- Fills the forked end of a hoist's boom round the spreader's stem, and swings there with the stem.
- Datum: the cross pin's axis. The pin is 9.95 mm in diameter and runs through ears, knuckle and stem.
- Slot between the ears: 40 mm wide. Its root is 27 mm from the pin.
- Stem: steel, 19.96 mm in diameter, coming from below and ending 14 mm above the pin. It has a 10.1 mm cross hole for the pin.
- A sleeve on the stem ends 25.6 mm below the pin.
- The stem hangs on the pin, so the patient's weight does not pass through this part.
- With the pin out, the part must stay on the stem with both cross holes in line.
- It runs without grease and is wiped clean.
- 1,200 a year.

The part slides against the ears and carries no patient, so acetal suits it: it runs dry and turns well.

It is a cylinder lying along the pin, 50 mm in diameter and 39.5 mm wide. That leaves 0.25 mm a side in the slot, 2 mm to its root and 0.6 mm to the sleeve below. Being round about the pin, it keeps these gaps at every boom angle. Chamfers of 2 mm ease it into the fork.

The stem's bore is reamed to 20 mm and runs at full size to 15 mm above the pin, 1 mm past the stem's end. An M5 set screw enters at pin height, square to both pin and stem, and clamps the stem. In this close bore it can push the stem only 0.02 mm off centre, so the pin still slides in. Tightening the screw with the pin in place lines up the holes.

The model, in FreeCAD:

```python
"""Knuckle."""

import FreeCAD as App
import Part
from FreeCAD import Vector

SMALL_HOLE = 10.1
KNUCKLE_D, KNUCKLE_W, KNUCKLE_BORE, KNUCKLE_DEPTH = 50, 39.5, 20, 40  # the bore is reamed, so that the set screw can't push the stem off the pin's line


def drilled(d, depth):
    """What a drill takes out, from y = 0 along +y."""
    profile = Part.makePolygon([
        Vector(0, 0, 0),
        Vector(d / 2, 0, 0),
        Vector(d / 2, depth, 0),
        Vector(0, depth + 0.3 * d, 0),
        Vector(0, 0, 0),
    ])
    return Part.Face(profile).revolve(Vector(0, 0, 0), Vector(0, 1, 0), 360)


half = KNUCKLE_W / 2
knuckle = Part.makeCylinder(KNUCKLE_D / 2, KNUCKLE_W, Vector(0, 0, -half))
rims = [e for e in knuckle.Edges if isinstance(e.Curve, Part.Circle)]
knuckle = knuckle.makeChamfer(2, rims)
knuckle = knuckle.cut(Part.makeCylinder(SMALL_HOLE / 2, 2 * KNUCKLE_W, Vector(0, 0, -KNUCKLE_W)))
knuckle = knuckle.cut(drilled(KNUCKLE_BORE, KNUCKLE_DEPTH).translated(Vector(0, -KNUCKLE_D / 2, 0)))
knuckle = knuckle.cut(Part.makeCylinder(2.5, KNUCKLE_D, Vector(0, 0, 0), Vector(1, 0, 0)))  # a set screw, tightened with the hanger pin in, keeps it on the stem while the spreader is off

result = knuckle
Part.show(result)
```
